However slowly a transfer switch is driven, springs must throw its contacts. This cam charges them through a roller. Angles are from off, radii from the shaft.

- Shaft: 16 mm, turning independently; 8.6 mm of room along it.
- Roller: 17 mm diameter, pressing from below. At off its centre is at 36.5 mm with 560 N, rising 60 N per mm.
- Drive lever, on one side: swings 77° each way. Its notches take 6 mm pins at 20 mm radius, above and below the shaft, with 14° free each way.
- Contact wheel, on the other side: swings 45° each way. Two 6 mm pins at 20 mm radius, before and behind the shaft, reach into the cam's room. At either source its 31 mm rim lies over the roller.
- Stored energy: about 8 J; charging torque 17.6 N m.
- Rest at off and both sources without power. Opening contacts move only after the springs take over.
- 8,000 cycles; 3,000 a year.

The lever's 77° less its 14° of free run turns the cam 63° each way, so its three notches lie at 0 and ±63°. The contact wheel turns only 45°. Two curved slots take up the other 18° each way.

On opening, the roller passes a crest after about 63 - 33.5 = 29.5°, but the slots' ends reach the wheel's pins only after 36°. The springs are then driving. A crest lifts the roller 9.4 mm and stores 560 x 9.4 + 60 x 9.4²/2 = 7,900 N mm, or 7.9 J.

In the middle notch the roller touches both flanks and clears the floor by 0.4 mm, so it centres without play. The outer notches are shallower, which keeps the roller 0.7 mm off the wheel's rim.

Each pressed-in lever pin carries 17.6 / (2 x 0.020) = 440 N. I cut the cam from 8 mm tempered 42CrMo4 by laser, then mill notches and slots to size, and drill and ream the shaft and pin holes for their fits. The notches are induction-hardened against the roller.

CAD program (FreeCAD, mm):

```python
"""Charging cam. It turns freely on the main shaft. Hand or magnet push it up to a crest while the contacts stay shut;
past the crest the springs throw it ahead of the drive lever, and the ends of its slots take the contact wheel's pins along."""

import math
import FreeCAD as App
import Part
from FreeCAD import Vector

PIN_GRIP = 0.03
THROW = 45
GEAR_T = 8
LOST_MOTION = 18
CAM_SWING = THROW + LOST_MOTION
SHAFT_DIA = 16
VALLEY_R = 26
CREST_R = 37.5
CAM_RIM = [(VALLEY_R, 0), (CREST_R, 33.5, 22), (30, CAM_SWING, 17), (34.5, 74, 20)]
VALLEY_ROUND, CREST_ROUND = 6, 3
DRIVE_PIN_R, DRIVE_PIN_DIA, DRIVE_SLOT_W = 20, 6, 6.2
X = Vector(1, 0, 0)


def polar(r, angle, about=Vector(0, 0, 0)):
    return about + Vector(0, r * math.cos(math.radians(angle)), r * math.sin(math.radians(angle)))


def toward(start, target, distance):
    return start + (target - start).normalize() * distance


def crossing(c1, r1, c2, r2, near):
    """The point where two circles in the YZ plane cross, on the side that is closer to near."""
    d = (c2 - c1).Length
    along = (r1**2 - r2**2 + d**2) / (2 * d)
    foot = toward(c1, c2, along)
    across = X.cross(c2 - c1).normalize() * math.sqrt(r1**2 - along**2)
    return min((foot + across, foot - across), key=lambda p: (p - near).Length)


def along_x(wire):
    return Part.Face(wire).extrude(X * GEAR_T)


def disc(dia, centre=Vector(0, 0, 0)):
    return Part.makeCylinder(dia / 2, GEAR_T, centre, X)


def arc_slot(r, middle, swing, width):
    first, last = middle - swing, middle + swing
    inner, outer = r - width / 2, r + width / 2
    arcs = [
        Part.Arc(polar(outer, first), polar(outer, middle), polar(outer, last)),
        Part.Arc(polar(outer, last), polar(width / 2, last + 90, polar(r, last)), polar(inner, last)),
        Part.Arc(polar(inner, last), polar(inner, middle), polar(inner, first)),
        Part.Arc(polar(inner, first), polar(width / 2, first - 90, polar(r, first)), polar(outer, first)),
    ]
    return Part.Wire([arc.toShape() for arc in arcs])


def lobes(rim, top):
    """A round with notches below, whose back reaches up to top."""
    steps = range(1 - len(rim), len(rim))
    corners = {k: polar(rim[abs(k)][0], 270 + math.copysign(rim[abs(k)][1], k)) for k in steps}

    # Centre and radius of the arc that follows each corner
    sides = []
    for k in steps[1:]:
        r = rim[max(k, 1 - k)][2]
        sides.append((crossing(corners[k - 1], r, corners[k], r, Vector(0, 0, 0)), r))
    back = Part.Arc(corners[steps[-1]], Vector(0, 0, top), corners[steps[0]]).toShape().Curve
    sides.append((back.Center, back.Radius))

    # Crests are rounded inside both arcs, valleys outside them
    rounds = []
    for i, k in enumerate(steps):
        (c1, r1), (c2, r2) = sides[i - 1], sides[i]
        r, shift = (CREST_ROUND, -CREST_ROUND) if k % 2 else (VALLEY_ROUND, VALLEY_ROUND)
        centre = crossing(c1, r1 + shift, c2, r2 + shift, corners[k])
        rounds.append((toward(c1, centre, r1), toward(centre, corners[k], r), toward(c2, centre, r2)))

    edges = []
    for i, (centre, r) in enumerate(sides):
        edges.append(Part.Arc(*rounds[i]).toShape())
        circle = Part.Circle(centre, X, r)
        start, end = rounds[i][2], rounds[(i + 1) % len(rounds)][0]
        edges.append(Part.ArcOfCircle(circle, circle.parameter(start), circle.parameter(end)).toShape())
    return Part.Wire(edges)


cam = along_x(lobes(CAM_RIM, VALLEY_R))
cam = cam.cut([
    disc(SHAFT_DIA),
    disc(DRIVE_PIN_DIA - PIN_GRIP, Vector(0, 0, DRIVE_PIN_R)),
    disc(DRIVE_PIN_DIA - PIN_GRIP, Vector(0, 0, -DRIVE_PIN_R)),
    *[along_x(arc_slot(DRIVE_PIN_R, a, LOST_MOTION, DRIVE_SLOT_W)) for a in (0, 180)],
])

result = cam
Part.show(result)
```
